In a robot's wrist, a swinging housing is held by a reducer on one side and needs a bearing on the other. This part is its fixed journal. Distances run outward along the swing axis from the wrist's centre. The wrist body ends at 48 mm, with a 44 mm bore and four M5 threads on a 58 mm circle. The support bearing, 70 × 90 × 10 mm, sits from 60 to 70 mm and carries up to about 5 kN radially.

A fast drive shaft runs through the middle on two 12 × 28 × 8 mm bearings, at 31 and 67 mm, with a 15 × 24 × 7 mm seal between them. A pulley starts at 82 mm. Oil in the wrist body must not reach the belt outside.

One turned piece of C45 keeps the outer journal and the two inner bearing seats on a common axis, and steel suits a ground seat.

A 44 mm nose enters the wrist body and takes the radial load, so the four M5 screws carry no shear. The load acts 17 mm outside the body's face: 5 kN × 17 mm = 85 N m, which pulls the far pair of screws with 85 / (2 × 0.055) = 770 N each. The screws run through the full 27 mm, and their heads are reached from outside.

The 70 mm journal is ground for the support bearing, with a 75 mm shoulder behind it. Inside, each end has a 28.04 mm seat: the 0.04 mm takes retaining compound, so these small rings need no press fit. The 24 mm bore between them holds the shaft seal, and an O-ring groove in the nose closes the other way out for the oil. The seal is pressed in from outside and is up to 0.3 mm larger than its bore, so a sharp edge at 67 mm could shave it and let oil through to the belt. A smooth lead-in there, 1 mm long at 20° to the axis, opens the edge to 24.7 mm, wider than the seal.

The model, in CadQuery:

```python
"""Trunnion."""

import cadquery as cq

CLEAR = {3: 3.4, 4: 4.5, 5: 5.5, 6: 6.6, 8: 9, 10: 11, 12: 13.5, 16: 17.5, 20: 22}

SLIP = 0.04
TRUNNION_SEAT = -48
SLEEVE_SCREWS = (29, 45, 360, 4)  # radius, start angle, sweep, count
CHEEK_FLOOR = -70
SLEEVE_SEAT = (22, 55)
CROSS_BEARINGS = (31, 67)
SEAL_LEAD = (0.364, 1)  # growth in radius, and length: at 20 degrees to the axis, it keeps the edge from shaving the shaft seal


def bearing_bore(radius, shoulder, stations, width):
    """A sleeve's inside, from its rear to its front, with a bearing seat at each end and a lead-in for the seal between them."""
    front, rear = stations[0], stations[1] + width
    return [
        (radius + 0.5, rear),
        (radius, rear - 0.5),
        (radius, rear - width),
        (shoulder + SEAL_LEAD[0], rear - width),
        (shoulder, rear - width - SEAL_LEAD[1]),
        (shoulder, front + width),
        (radius, front + width),
        (radius, front + 0.5),
        (radius + 0.5, front),
    ]


SLEEVE_R = SLEEVE_SEAT[0] - SLIP / 2
SLEEVE_END = CROSS_BEARINGS[1] + 8
SLEEVE_NOSE = [(SLEEVE_R - 0.8, CROSS_BEARINGS[0]), (SLEEVE_R, CROSS_BEARINGS[0] + 0.8)]
O_RING_GROOVE = [
    (SLEEVE_R, 41.5),
    (SLEEVE_SEAT[0] - 1.6, 41.5),
    (SLEEVE_SEAT[0] - 1.6, 44.2),
    (SLEEVE_R, 44.2),
]
TRUNNION = [
    *SLEEVE_NOSE,
    *O_RING_GROOVE,
    (SLEEVE_R, -TRUNNION_SEAT),
    (34.2, -TRUNNION_SEAT),
    (35.005, 0.8 - TRUNNION_SEAT),
    (35.005, -CHEEK_FLOOR),
    (37.5, -CHEEK_FLOOR),
    (37.5, SLEEVE_END),
    *bearing_bore((28 + SLIP) / 2, 12, CROSS_BEARINGS, 8),
]

result = (
    cq.Workplane("XZ")
    .polyline(TRUNNION)
    .close()
    .revolve(360, (0, 0), (0, 1))
    .faces(">Z")
    .workplane(origin=(0, 0, SLEEVE_END))
    .polarArray(*SLEEVE_SCREWS)
    .hole(CLEAR[5])
)
```
